Design the left half of the cloth cover for a toy dog's wagging tail; 100,000 are needed a year. Along the tail's axis, from its root, a soft core 8 mm thick stands from 3 to 48 mm, with loose fibre packed round it. The cover is sewn to the body's cloth round a 26 mm opening 2.3 mm below the root, and to its right half along the tail's middle plane, where the right half's edge lies on top; it swings about 20 degrees each way, and children hold the dog by it.

Two halves joined along the middle need one seam up the tail and over its tip, and this half is the one that runs underneath. It therefore carries the seam allowance: the cloth goes 5 mm past the middle plane. Over the last 8 mm before the seam it dips by 1 mm, so that the two layers of pile, pressed flat, make no ridge.

The cloth is grey plush, 1.5 mm thick, stretched over a pad and trimmed, which gives the round tip without darts.

The root is 26 mm across to match the body's opening. Toward the tip the tail swells to about 30 mm and closes 61 mm from the root. That leaves 13 mm beyond the core's end for fibre and cloth, so the core can't be felt as a hard point when the tail is squeezed or bent.

At the root another 5 mm of cloth is turned up inside the cover, and the stitches to the body's cloth go through the fold, 2.3 mm below the root. If the cloth ended right on that seam line, the stitches would hold only a raw edge and could tear out when a child lifts the dog by its tail. The allowance can't lie under the body's cloth, where the dog's hard shell leaves only 0.5 mm for 1.5 mm of plush. Inside the cover it ends 2.7 mm above the root, just short of the core and its fibre. The right half's designer is asked for the same 5 mm, turned up inside this half's where the two overlap.

CAD program (FreeCAD, mm):

```python
"""Tail sleeve left."""

import math
import FreeCAD as App
import Part
from FreeCAD import Vector

PLUSH = 1.5
LAP, ALLOWANCE, LAP_DEPTH = 8, 5, 1  # at a seam one panel dips and runs on under the other, and the pile is pressed flat between them
TAIL_R = 13
TAIL_SEAM = -2.3
LUMPS = (  # at, wide, high (below and above), rise
    ((0, 0, 2), TAIL_R, (18, 40), 4),
    ((0, -1, 40), 15, (24, 21), 2),
)
BLEND = 6
SPINE = Vector(0, 0, -2), Vector(0, -1, 46)
RINGS, SPOKES = 24, 24
REACH = 100


def flow(a, b, blend):
    """The lesser of two distances, rounded over where they come within blend of each other."""
    near = max(blend - abs(a - b), 0)
    return min(a, b) - near * near / (4 * blend)


def ease(t):
    t = min(max(t, 0), 1)
    return t * t * (3 - 2 * t)


def outside(x, y, z):
    """About how far a point lies outside the tail."""
    least = math.inf
    for (cx, cy, cz), wide, high, rise in LUMPS:
        u, v, w = x - cx, y - cy, z - cz
        size = ((math.hypot(u, v) / wide) ** rise + abs(w / high[w > 0]) ** rise) ** (1 / rise)
        least = flow(least, math.hypot(u, v, w) * (1 - 1 / size) if size else -wide, BLEND)
    return least


def normal(p):
    x, y, z = p.x, p.y, p.z
    return Vector(
        outside(x + 0.5, y, z) - outside(x - 0.5, y, z),
        outside(x, y + 0.5, z) - outside(x, y - 0.5, z),
        outside(x, y, z + 0.5) - outside(x, y, z - 0.5),
    ).normalize()


def surface(start, way):
    """Where a line from a point inside leaves the tail."""
    way = Vector(way).normalize()
    run = step = 64
    while step > 0.002:
        step /= 2
        p = start + way * run
        run += step if outside(p.x, p.y, p.z) < 0 else -step
    return start + way * run


def meridians():
    """Points and normals at even steps from one end of the spine to the other, on each spoke."""
    a, b = SPINE
    along, across = (b - a).normalize(), Vector(1, 0, 0)
    lines = []
    for spoke in range(SPOKES):
        turn = 2 * math.pi * (spoke + 0.5) / SPOKES
        out = across * math.sin(turn) - across.cross(along) * math.cos(turn)

        def point(t):  # 0 to 1 fans out from the first end, 1 to 2 runs along the spine, 2 to 3 closes the other end
            fan = math.pi / 2 * (min(t, 1) + max(t - 2, 0))
            return surface(a + (b - a) * min(max(t - 1, 0), 1), out * math.sin(fan) - along * math.cos(fan))

        marks = [0.04 + 2.92 * k / 60 for k in range(61)]
        fine = [point(t) for t in marks]
        run = [0]
        for p, q in zip(fine, fine[1:]):
            run.append(run[-1] + (q - p).Length)
        line = []
        for ring in range(RINGS):
            s = run[-1] * ring / (RINGS - 1)
            k = min(sum(r <= s for r in run), 60) - 1
            p = point(marks[k] + (marks[k + 1] - marks[k]) * (s - run[k]) / (run[k + 1] - run[k]))
            line.append((p, normal(p)))
        lines.append(line)
    return lines


def spline(points, start, end):
    """A cubic spline that passes the points at parameters 0, 1, 2 and so on, with these derivatives at its ends."""
    last = len(points) - 1
    poles = [points[0], points[0] + start / 3, *points[1:-1], points[-1] - end / 3, points[-1]]
    for sweep in range(40):  # the inner poles settle to where the curve meets every point
        for j in range(1, last):
            before = 1 / 4 if j == 1 else 1 / 6
            after = 1 / 4 if j == last - 1 else 1 / 6
            poles[j + 1] = (points[j] - poles[j] * before - poles[j + 2] * after) / (1 - before - after)
    curve = Part.BSplineCurve()
    curve.buildFromPolesMultsKnots(poles, [4] + [1] * (last - 1) + [4], [float(k) for k in range(last + 1)], False, 3)
    return curve.toShape()


def lofted(rings):
    """A solid through rings of points; the two small end rings are laid flat."""
    count = len(rings[0])
    for end in (0, -1):
        ring, quarter = rings[end], count // 4
        middle = sum(ring, Vector()) / count
        way = (ring[0] - ring[2 * quarter]).cross(ring[quarter] - ring[3 * quarter]).normalize()
        rings[end] = [p - way * (p - middle).dot(way) for p in ring]

    def half(ring, first):
        points = [ring[(first + k) % count] for k in range(-1, count // 2 + 2)]
        return spline(points[1:-1], (points[2] - points[0]) / 2, (points[-1] - points[-3]) / 2)

    wires = [Part.Wire([half(ring, 0), half(ring, count // 2)]) for ring in rings]
    return Part.makeLoft(wires, True, False, False, 8)


TAIL = meridians()


def stuffed(depth):
    """The solid that lies `depth` under the tail's surface, and dips toward the seam at x = 0."""
    def dip(p):
        return LAP_DEPTH * ease(1 - p.x / LAP)
    return lofted([[p - n * (depth + dip(p)) for p, n in ring] for ring in zip(*TAIL)])


hem_top = TAIL_SEAM + ALLOWANCE  # the root's allowance is turned up inside the cover, and ends below the core and its fibre
above_hem = Part.makeBox(2 * REACH, 2 * REACH, REACH, Vector(-REACH, -REACH, hem_top))
outline = Part.makeBox(REACH, 2 * REACH, REACH, Vector(-ALLOWANCE, -REACH, TAIL_SEAM))

piece = stuffed(0)
piece = piece.cut(stuffed(PLUSH).common(above_hem))
piece = piece.cut(stuffed(2 * PLUSH))  # below the hem's top the cloth lies double
piece = piece.common(outline)

result = piece
Part.show(result)
```
